This partition separates unfiltered air from clean air in an air shower's side box, and holds the final filter.

- Datum: filter middle, on the sealing plane; x along the box, y up, z toward the chamber.
- Filter: 760 x 610 x 69 mm. It stands on its lower edge and needs an opening of 724 x 574 mm. Its gasket is pressed from 6 to 4 mm.
- Clamps on M5 studs: at (±398, 0 and ±265) and (±220, 323) on the sealing plane, and at (±220, −323) level with the filter's front, z 73.
- Deck below: top at y −365. Air rises through it between z 68 and −36.
- Outer wall: z −80, 0.8 mm thick. Posts: 997.6 mm apart; they fold round close behind the outer wall, and their corners there are rounded inside to a radius of 2.5 mm.
- Ribs behind will stiffen the sealing face. They are welded on, and the partition is welded to deck, outer wall and posts.
- A loaded filter holds back about 400 Pa, which pushes it toward the chamber.
- No unfiltered air may pass.
- 800 a year.

Every joint between the two air spaces is a possible leak, so I fold the whole partition from one 1.2 mm sheet of DC01. Only its outer edges, its studs and the filter's gasket are left to seal.

The air comes up as far as 68 mm in front of the sealing plane. A flat wall would cut across that inlet. The sheet therefore starts with a foot on the deck, rises in front of the inlet, and steps back in a shelf at y −305. The filter stands on this shelf while it is clamped. The air passes beneath the shelf and up behind the filter, where 78.8 mm is left to the outer wall. Above the filter a hood runs back to that wall and ends in a 20 mm lip.

The opening leaves the filter 18 mm of overlap all round, room for the gasket. Ten 5 mm holes take flush studs: eight in the sealing face, and two in the riser, since the shelf blocks the space below the filter. A pressed stud is not sure to be airtight, so each gets a thin smear of silicone round its root once the coat is on.

Laser cutting and five bends shape it. The studs are pressed in and all welding is done before the powder coat, which would spoil both joints. The studs' threads are masked for it, so that the nuts still run.

The part in build123d (millimetres):

```python
"""Filter seat. Parts the pressure chamber from the clean plenum, and takes a 760 x 610 HEPA filter."""

import math
from build123d import *

WIDTH, HEIGHT = 1240, 2180
DEPTH = 1000
BASE_H = 55
T_FRAME = 1.2
T_WALL = 0.8
STUD = 5  # the largest flush stud that clinches in a sheet of 1
LEDGE_W = 32
X_WALL = WIDTH / 2 - T_FRAME - T_WALL
DECK_L = DEPTH - 2 * T_FRAME
DECK_RIM = 20
SEAMS = (BASE_H + LEDGE_W, 560, 1680, 1986, HEIGHT - LEDGE_W)  # heights above the floor; the second sets the deck
Z_DECK = SEAMS[1] + DECK_RIM / 2
HEPA_W = 760
HEPA_H = 610
HEPA_D = 69
HEPA_OPENING = (724, 574)
X_SEAT, Z_SHELF, Z_HOOD = 538, 630, 1295
Z_HEPA, HEPA_BACK = Z_SHELF + HEPA_H / 2, 4  # the gap that the clamps leave for the gasket
HEPA_FRONT = HEPA_BACK + HEPA_D
X_STEP = X_SEAT - HEPA_FRONT + T_FRAME  # the riser under the filter is flush with its front
CLAMP_OUT = 18
CLAMP_PITCH = (440, 265)


def pair(pitch, at=(0, 0)):
    return [(at[0] + i * pitch / 2, at[1]) for i in (-1, 1)]


def strip(start, heading, steps, t):
    """Section of a sheet that lies to the left of a line. A step is a length, or a bend (degrees to the left, inside radius)."""
    at, way = Vector(*start), Vector(1, 0).rotate(Axis.Z, heading)
    sides = [at, at + way.rotate(Axis.Z, 90) * t]
    edges = [Edge.make_line(*sides)]
    for step in steps:
        if isinstance(step, tuple):
            angle, radius = step
            centre = sides[0] + way.rotate(Axis.Z, 90) * (radius + t if angle > 0 else -radius)
            arcs = [[centre + (p - centre).rotate(Axis.Z, angle * k) for k in (0, 0.5, 1)] for p in sides]
            edges += [Edge.make_three_point_arc(*arc) for arc in arcs]
            sides, way = [arc[2] for arc in arcs], way.rotate(Axis.Z, angle)
        else:
            edges += [Edge.make_line(p, p + way * step) for p in sides]
            sides = [p + way * step for p in sides]
    return Face(Wire.combine(edges + [Edge.make_line(*sides)])[0])


def folded(points, t):
    """The same through corner points; the inside radius is one thickness, or a corner's third number."""
    legs = [Vector(*b[:2]) - Vector(*a[:2]) for a, b in zip(points, points[1:])]
    headings = [math.degrees(math.atan2(leg.Y, leg.X)) for leg in legs]
    steps = [legs[0].length]
    for corner, leg, before, after in zip(points[1:], legs[1:], headings, headings[1:]):
        angle, radius = (after - before + 180) % 360 - 180, corner[2] if len(corner) > 2 else t
        setback = (radius + t * (angle > 0)) * math.tan(math.radians(abs(angle) / 2))
        steps[-1] -= setback
        steps += [(angle, radius), leg.length - setback]
    return strip(points[0], headings[0], steps, t)


def run(section, plane, length, both=True):
    """Extrudes a section, about its plane or from it."""
    with BuildSketch(plane) as profile:
        add(section)
    extrude(profile.sketch, amount=length / 2 if both else length, both=both)


def block(size, z0, z1, at=(0, 0), r=0, mode=Mode.ADD):
    """A rectangle, with corners of radius r, extruded from z0 to z1."""
    with BuildSketch(Plane((*at, z0))) as outline:
        RectangleRounded(*size, r) if r else Rectangle(*size)
    extrude(outline.sketch, amount=z1 - z0, mode=mode)


def holes(points, d, plane=Plane.XY, reach=5):
    """Holes that reach so far to each side of a plane."""
    with Locations(plane), Locations(*points):
        Cylinder(d / 2, 2 * reach, mode=Mode.SUBTRACT)


def opening(size, at=(0, 0), r=0, reach=5):
    block(size, -reach, reach, at, r, Mode.SUBTRACT)


CLAMPS = [*((x, y, 0 if x > 0 else 180) for row in (-1, 0, 1) for x, y in pair(HEPA_W + 2 * CLAMP_OUT, (0, row * CLAMP_PITCH[1]))),
          *((x, y, 90) for x, y in pair(CLAMP_PITCH[0], (0, HEPA_H / 2 + CLAMP_OUT)))]
CLAMP_STUDS = [(x, y) for x, y, _ in CLAMPS]
SILL_STUDS = pair(CLAMP_PITCH[0], (0, -HEPA_H / 2 - CLAMP_OUT))


def seat_line():
    """Foot, step that the filter stands on, seat and hood."""
    step, wall = X_SEAT - X_STEP, X_SEAT - X_WALL
    foot, shelf, hood = Z_DECK - Z_HEPA, Z_SHELF - T_FRAME - Z_HEPA, Z_HOOD - Z_HEPA
    return [(foot, step + DECK_RIM), (foot, step), (shelf, step), (shelf, -T_FRAME), (hood, -T_FRAME), (hood, wall), (hood + DECK_RIM, wall)]


hood, wall = seat_line()[-2]
with BuildPart() as part:
    run(folded(seat_line(), T_FRAME), Plane.YZ, DECK_L)
    for at in pair(DECK_L, (0, hood)):  # clears the posts' corners
        block((2 * T_FRAME, 3 * DECK_RIM), wall, wall + 3 * T_FRAME, at, mode=Mode.SUBTRACT)
    opening(HEPA_OPENING, r=4)
    holes(CLAMP_STUDS, STUD)
    holes(SILL_STUDS, STUD, Plane.XY.offset(HEPA_FRONT))

result = part.part
```
